This shaft turns a vacuum chuck for silicon wafers and carries the vacuum up to it. Heights are measured down from the face on which the chuck sits.

- Chuck: back face Ø33, centring bore Ø8 x 2.3 deep, three M2 screws on Ø25, sealed by an O-ring 10 x 1.5.
- Two angular contact bearings 10 x 22 x 6, inner rings at 6 to 12 and 40 to 46 and Ø13.8 outside, with a loose sleeve between. Both go on from below. A 2 mm spacer and an M10 x 0.75 nut, 5.2 thick, clamp them.
- Code disc, bore 8, at 54 to 58.5; belt pulley, bore 8, at 58.5 to 74.5, with a set screw at 71.
- Rotary union: a 6 mm bore bearing at 76 to 81, two lip seals at 81 to 87, room for the shaft's end down to 91.5.

Torque peaks at 0.33 N m, speed at 120 rpm. Vacuum is 41 to 80 kPa below atmosphere. Make 150 a year; air is clean and dry.

Seals and bearings ask for ground, rustproof diameters, so I turn the shaft from 303 stainless, grind it between centres and passivate it.

The upper bearing has to travel the whole shaft from below. The 10.004 mm journals are therefore less than 7 mm long, and a 9.7 mm waist between them lets the ring pass freely. The Ø13 shoulder stays inside the inner ring's 13.8 mm.

The flange is Ø33 x 5, with a Ø7.96 pilot and M2 threads right through. The O-ring groove is 1.15 mm deep and squeezes the 1.5 mm cord by 23%.

The vacuum bore is 5.6 mm down to 52.5 mm, then 3.8 mm, because the shaft steps down to 8 and 6 mm. At the top of the code disc's seat the neck is 7.7 mm outside and 3.8 mm inside; 0.33 N m gives about 4 N/mm² there. A flat 0.5 mm deep takes the pulley's set screw. Undercuts give the grinding wheel room at the shoulders.

The model, in CadQuery:

```python
"""Spindle. Relieved between its two journals, so that the upper bearing is pressed over the two short seats only."""

import cadquery as cq

LEAD_IN = 0.3
END_CHAMFER = 0.5
SPIGOT_PLAY = 0.04
POINT = 0.19  # length of a 140 degree drill point, for each mm of diameter
DECK_Z = 94.5
CHUCK_FACE = 145.5
CHUCK_T = 5
SPOKE_ANGLE = 95.5
BUSH_R, BUSH_ANGLE = 12.5, SPOKE_ANGLE - 60
FLANGE_Z = CHUCK_FACE - CHUCK_T
FLANGE_D, FLANGE_T = 33, 5
PILOT_D = 8
PILOT_H = 2
SHOULDER, SHOULDER_D = 6, 13
JOURNAL_D, JOURNAL_L = 10.004, 6.5  # 10 k5
WAIST_D, UNDERCUT = 9.7, 0.9
THREAD_FROM = 47.8
THREAD_RELIEF = (8.9, 1.6)  # diameter, width
DISC_FROM, PULLEY_BORE, SEAT_NECK_D = 54, 8, 7.7  # the seat of code disc and pulley
NOSE_FROM, NOSE_D, NOSE_NECK_D = 75, 6, 5.7
SPINDLE_L, NOSE_TAPER = 89.5, 1.2
WAIST_RAMP = 1
UPPER_BORE, LOWER_BORE, BORE_STEP = 5.6, 3.8, 52.5  # the vacuum's way, drilled from both ends
ORING_GROOVE, ORING_GROOVE_R, ORING_GROOVE_W = 1.15, 5.9, 2
SPINDLE_BEARING = (10, 13.8, 22, 6)  # 7900, two back to back: bore, over the inner ring, outside, width
HOUSING_H = FLANGE_Z - SHOULDER - DECK_Z
FLAT = 0.5
PULLEY_HUB_H = 7


def turn(corners):
    """Revolves corners (r, z) about z."""
    return cq.Workplane("XZ").polyline(corners).close().revolve(360, (0, 0), (0, 1))


journal, waist, screw, relief, seat, nose = (d / 2 for d in (JOURNAL_D, WAIST_D, SPINDLE_BEARING[0], THREAD_RELIEF[0], PULLEY_BORE, NOSE_D))
pilot, upper_end, lower_start = (PILOT_D - SPIGOT_PLAY) / 2, SHOULDER + JOURNAL_L, SHOULDER + HOUSING_H - JOURNAL_L

spindle = turn([
    (0, PILOT_H), (pilot - LEAD_IN, PILOT_H), (pilot, PILOT_H - LEAD_IN), (pilot, 0),
    (FLANGE_D / 2 - LEAD_IN, 0), (FLANGE_D / 2, -LEAD_IN), (FLANGE_D / 2, LEAD_IN - FLANGE_T), (FLANGE_D / 2 - LEAD_IN, -FLANGE_T),
    (SHOULDER_D / 2, -FLANGE_T), (SHOULDER_D / 2, -SHOULDER), (journal, -SHOULDER), (journal, -upper_end),
    (waist, -upper_end - WAIST_RAMP), (waist, WAIST_RAMP - lower_start), (journal, -lower_start), (journal, THREAD_RELIEF[1] - THREAD_FROM),
    (relief, THREAD_RELIEF[1] - THREAD_FROM), (relief, -THREAD_FROM), (screw, -THREAD_FROM), (screw, END_CHAMFER - DISC_FROM),
    (screw - END_CHAMFER, -DISC_FROM), (seat, -DISC_FROM), (seat, LEAD_IN - NOSE_FROM), (seat - LEAD_IN, -NOSE_FROM),
    (nose, -NOSE_FROM), (nose, NOSE_TAPER - SPINDLE_L), (nose - END_CHAMFER, -SPINDLE_L), (0, -SPINDLE_L),
])
for r, z in ((waist, -SHOULDER), (SEAT_NECK_D / 2, -DISC_FROM), (NOSE_NECK_D / 2, -NOSE_FROM)):  # undercuts for the grinding wheel
    spindle = spindle.cut(turn([(r, z), (r + 1, z), (r + 1, z - UNDERCUT), (r, z - UNDERCUT)]))

oring_groove = (
    cq.Workplane("XY")
    .circle(ORING_GROOVE_R + ORING_GROOVE_W / 2)
    .circle(ORING_GROOVE_R - ORING_GROOVE_W / 2)
    .extrude(-ORING_GROOVE)
)
lower_bore = cq.Workplane("XY", origin=(0, 0, -SPINDLE_L)).circle(LOWER_BORE / 2).extrude(SPINDLE_L)
upper_bore = turn([
    (0, PILOT_H), (UPPER_BORE / 2, PILOT_H), (UPPER_BORE / 2, -BORE_STEP), (0, -BORE_STEP - POINT * UPPER_BORE),
])
flat = (
    cq.Workplane("XY")
    .box(2 * seat, FLAT, PULLEY_HUB_H, centered=(True, False, False))
    .translate((0, seat - FLAT, -NOSE_FROM))
)
bush_holes = cq.Workplane("XY").polarArray(BUSH_R, BUSH_ANGLE, 360, 3).circle(1).extrude(-FLANGE_T)

result = spindle.cut(oring_groove).cut(lower_bore).cut(upper_bore).cut(flat).cut(bush_holes)
```
